We need the large gear that drives a robot's base reducer. It sits on the reducer's hollow input sleeve. Take the sleeve's seat face as zero, with up positive. Above it rises a pilot of 65.97 mm diameter, 14 mm high. The seat is 92 mm across and has six M5 threads, 6 mm deep, on an 80 mm circle.

The motor's pinion has 23 teeth of module 1.5 at 20 degrees, each 0.09 mm thin. Its axis is 92.25 mm away and its teeth span -1.5 to +13 mm. The room round the gear is 160 mm across, with a ceiling at +14 that also limits the screw heads.

At the peak the gear passes 1,225 / 32.5 = 37.7 N m, and it runs at up to 812 rpm in grease. Our shop has no gear grinder. We build 1,000 a year.

The centre distance fixes the count: 2 × 92.25 / 1.5 - 23 = 100 teeth. The tips are then 153 mm across and clear the room by 3.5 mm all round.

The tooth force is 37.7 / 0.075 = 503 N, which is light for a 12 mm face. Wear matters more, so the wheel is 16MnCr5, turned, hobbed and case hardened. Bore and bolting face are ground afterwards, so the wheel runs true on its pilot. The flanks stay as hobbed, and each tooth is cut 0.09 mm thin so that distortion from the quench cannot jam the mesh.

The 66 mm bore centres on the pilot. Six 5.5 mm holes take the M5 screws, with counterbores 5 mm deep that sink the heads flush. This leaves 7 mm of steel under each head and 2 mm between the wheel and the ceiling. Both faces are otherwise plain, which suits turning and lets blanks be hobbed in a stack.

CAD program (FreeCAD, mm):

```python
"""Centre wheel. Z is up, and the sleeve's seat face, the brief's zero, lies at z = 301."""

import math
import FreeCAD as App
import Part
from FreeCAD import Vector

LEAD_IN = 0.5
CLEAR = 5.5  # M5
COUNTERBORE = 9.5
J1_WHEEL = (1.5, 100)  # module, count
BACKLASH = 0.09


def polar(r, angle, z=0):
    return Vector(r * math.cos(math.radians(angle)), r * math.sin(math.radians(angle)), z)


J1_WHEEL_LOW = 301
J1_WHEEL_WIDE = 12
J1_WHEEL_PCD = 80


def circle_of(pcd, count, z):
    return [polar(pcd / 2, 360 * k / count, z) for k in range(count)]


def tip(teeth):
    module, count = teeth
    return module * (count + 2)


J1_WHEEL_TOP = J1_WHEEL_LOW + J1_WHEEL_WIDE


def tooth_outline(teeth, level):
    """Involute teeth at 20 degrees, one of them on +X; their tips stand a little outside the blank."""
    m, z = teeth
    pitch, pressure = m * z / 2, math.radians(20)
    base, root, top = pitch * math.cos(pressure), pitch - 1.25 * m, pitch + 1.1 * m

    def half(r):
        roll = math.acos(base / r)
        return math.degrees((math.pi * m / 2 - BACKLASH) / (2 * pitch) + math.tan(pressure) - pressure - math.tan(roll) + roll)

    flank = [root, pitch + 0.2 * m, top]
    edges = []
    for k in range(z):
        at = 360 * k / z
        rise = [polar(r, at - half(r), level) for r in flank]
        fall = [polar(r, at + half(r), level) for r in reversed(flank)]
        edges.append(Part.Arc(*rise).toShape())
        edges.append(Part.LineSegment(rise[-1], fall[0]).toShape())
        edges.append(Part.Arc(*fall).toShape())
        edges.append(Part.LineSegment(fall[-1], polar(root, at + 360 / z - half(root), level)).toShape())
    return Part.Face(Part.Wire(edges))


low, top = J1_WHEEL_LOW, J1_WHEEL_TOP
outer, bore = tip(J1_WHEEL) / 2, 66 / 2
outside = [(outer - LEAD_IN, low), (outer, low + LEAD_IN), (outer, top - LEAD_IN), (outer - LEAD_IN, top)]
inside = [(bore + LEAD_IN, top), (bore, top - LEAD_IN), (bore, low + LEAD_IN), (bore + LEAD_IN, low)]

# The section stands midway between two teeth, so that the seam of the blank falls in a gap
section = [polar(r, 180 / J1_WHEEL[1], z) for r, z in outside + inside]
blank = Part.Face(Part.makePolygon(section + section[:1])).revolve(Vector(0, 0, 0), Vector(0, 0, 1), 360)

# bolt holes
holes = [Part.makeCylinder(CLEAR / 2, J1_WHEEL_WIDE + 2, p) for p in circle_of(J1_WHEEL_PCD, 6, low - 1)]
# counterbores
sinks = [Part.makeCylinder(COUNTERBORE / 2, 5 + 1, p) for p in circle_of(J1_WHEEL_PCD, 6, top - 5)]
blank = blank.cut(holes).cut(sinks)

toothed = tooth_outline(J1_WHEEL, low - 1).extrude(Vector(0, 0, J1_WHEEL_WIDE + 2))
result = blank.common(toothed)
Part.show(result)
```
